Four syringe plungers in a toy excavator each push and pull a joint through a three-layer connector, and this is one of its outer layers, 80,000 a year. From the connector's M3 pin, the plunger's thumb disc, 14.5 mm across and 1.6 mm thick, is centred 11 mm back, and behind it runs a stem whose rib, 1.2 mm thick, crosses this layer. The middle layer lies against its face, and a 2.2 mm tapping screw, 6.8 mm back from the pin, ends in it. Forces are 15 N pushing and 12 N pulling; the three layers fill 7.5 mm of an 8.4 mm gap, and on one joint a parallel M3 screw, 18.5 mm from the pin, swings past the connector's head.

Three equal layers in 7.5 mm means 2.5 mm sheet, so this is laser-cut plywood.

The head has a T-shaped opening. A cross slot, 1.8 x 14.7 mm, holds the thumb disc with 0.2 mm of play, and a 1.8 mm throat lets the stem's rib out. Pushing, the disc bears on the solid shank; pulling, it bears on two lips 2.6 mm thick.

The passing screw limits the head. Its near side is 18.5 − 1.5 = 17 mm from the pin. A head 18.5 mm wide and 7 mm long, with corners rounded to 2.5 mm, reaches 16.3 mm and clears it by 0.7 mm.

The shank is 10 mm wide, with a 3.2 mm pin hole and a 1.8 mm pilot hole for the tapping screw.

CAD program (OpenSCAD, mm):

```openscad
// Clevis cheek.

$fn = 96;

T = 2.5;  // plywood, all wooden pieces
PLAY = 0.2;  // of the thumb disc in its slot, both ways
PIVOT_HOLE = 3.2;  // an M3 screw runs in it
EDGE_R = 1.5;
PILOT_HOLE = 1.8;
THUMB_D = 14.5;
THUMB_T = 1.6;
CLEVIS_SLOT_X = 11;
CLEVIS_HEAD_L = 7;  // the head passes inside the bucket's pivot screw
CLEVIS_HEAD_W = 18.5;
CLEVIS_HEAD_R = 2.5;
CLEVIS_W = 10;
CLEVIS_NOSE = 4.5;
CLEVIS_SCREW_X = 6.8;
CHEEK_THROAT = 1.8;

module rounded_rectangle(l, w, r) {
    offset(r = r)
        square([l - 2 * r, w - 2 * r], center = true);
}

module plate() {
    linear_extrude(height = T)
        difference() {
            union() {
                translate([(CLEVIS_NOSE - CLEVIS_SLOT_X) / 2, 0])
                    rounded_rectangle(CLEVIS_SLOT_X + CLEVIS_NOSE, CLEVIS_W, EDGE_R);
                translate([-CLEVIS_SLOT_X, 0])
                    rounded_rectangle(CLEVIS_HEAD_L, CLEVIS_HEAD_W, CLEVIS_HEAD_R);
            }
            translate([-CLEVIS_SLOT_X, 0]) {
                square([THUMB_T + PLAY, THUMB_D + PLAY], center = true);
                translate([-CLEVIS_HEAD_L, -CHEEK_THROAT / 2])
                    square([CLEVIS_HEAD_L, CHEEK_THROAT]);
            }
            translate([-CLEVIS_SCREW_X, 0])
                circle(d = PILOT_HOLE);
            circle(d = PIVOT_HOLE);
        }
}

plate();
```
